Rain must stay out of a camera head whose printed plastic lid is held by only four M3 screws, at 33 mm to each side and 58 mm to front and rear of the middle. The housing's rim and the lid's flange are both 121.6 × 129.6 mm outside with corners of 10.8 mm radius, and the housing is open inside 115 × 123 mm. Round each screw stands a boss of 9 mm diameter. On both long sides, metal plates and soft strips lie flush in the rim. Screwed down, lid and rim stand 1.8 mm apart. The lid comes off for service. Thirty are needed a year.

The difficulty is the long sides: 116 mm without a screw, under a flexible plastic flange. Solid rubber would push the flange up between the screws and leak. Closed-cell foam gives way at a pressure that the lid can hold.

Sheet of 3 mm goes into the 1.8 mm gap, a squeeze of 40%. If the flange bows by 0.3 mm midway, 30% remains. The same softness lets the foam settle over the small steps where the metal plates and strips interrupt the rim.

Foam alone can't hold the lid at 1.8 mm: with foam under the screws too, tightening them would crush it there and bow the flange. So the lid needs hard stops. Its designer is asked for a collar round each screw hole, printed under the flange, 1.8 mm high and 5.5 mm in diameter with the hole's 3.4 mm bore. The collars pass through the gasket and stand on the bosses.

The screws are tightened evenly to 0.2 N m, which gives about 330 N each. The foam, at up to 0.1 N/mm² over some 1,700 mm², takes about 43 N of that, so the collars surely seat. Even the whole 330 N would press a collar's 14.7 mm² with only 23 N/mm², about half of what printed PA12 bears. Thread lock then holds the screws, and is renewed whenever the lid has been off.

The ring takes the rim's full width, 3.3 mm, since there is none to spare. At the screws it grows into 9 mm pads with 5.5 mm holes, which match the bosses and the collars. At least 1.75 mm of foam seals round each collar, and the collars locate the thin ring while the lid is put on.

It is cut in one piece, so there is no joint to leak.

The model, in OpenSCAD:

```openscad
// Lid gasket.

$fn = 96;

SIDES = [-1, 1];
HOUSING = [120, 128];
HOUSING_R = 10;
HOUSING_T = 2.5;
LID_GASKET_T = 3;
LID_STOP_D = 5.5;  // the lid's collars, which stand on the bosses and set the gap
LID_SCREWS = [for (a = SIDES, b = SIDES) [a * 33, b * 58]];

module rounded_rectangle(size, r) {
    offset(r = r)
        square([size[0] - 2 * r, size[1] - 2 * r], center = true);
}

// Round discs of one diameter at the given places.
module discs(d, places) {
    for (p = places)
        translate(p)
            circle(d = d);
}

module gasket() {
    linear_extrude(height = LID_GASKET_T)
        difference() {
            union() {
                difference() {
                    rounded_rectangle([HOUSING[0] + 1.6, HOUSING[1] + 1.6], HOUSING_R + 0.8);
                    rounded_rectangle([HOUSING[0] - 2 * HOUSING_T, HOUSING[1] - 2 * HOUSING_T], HOUSING_R - HOUSING_T);
                }
                discs(9, LID_SCREWS);
            }
            discs(LID_STOP_D, LID_SCREWS);
        }
}

gasket();
```
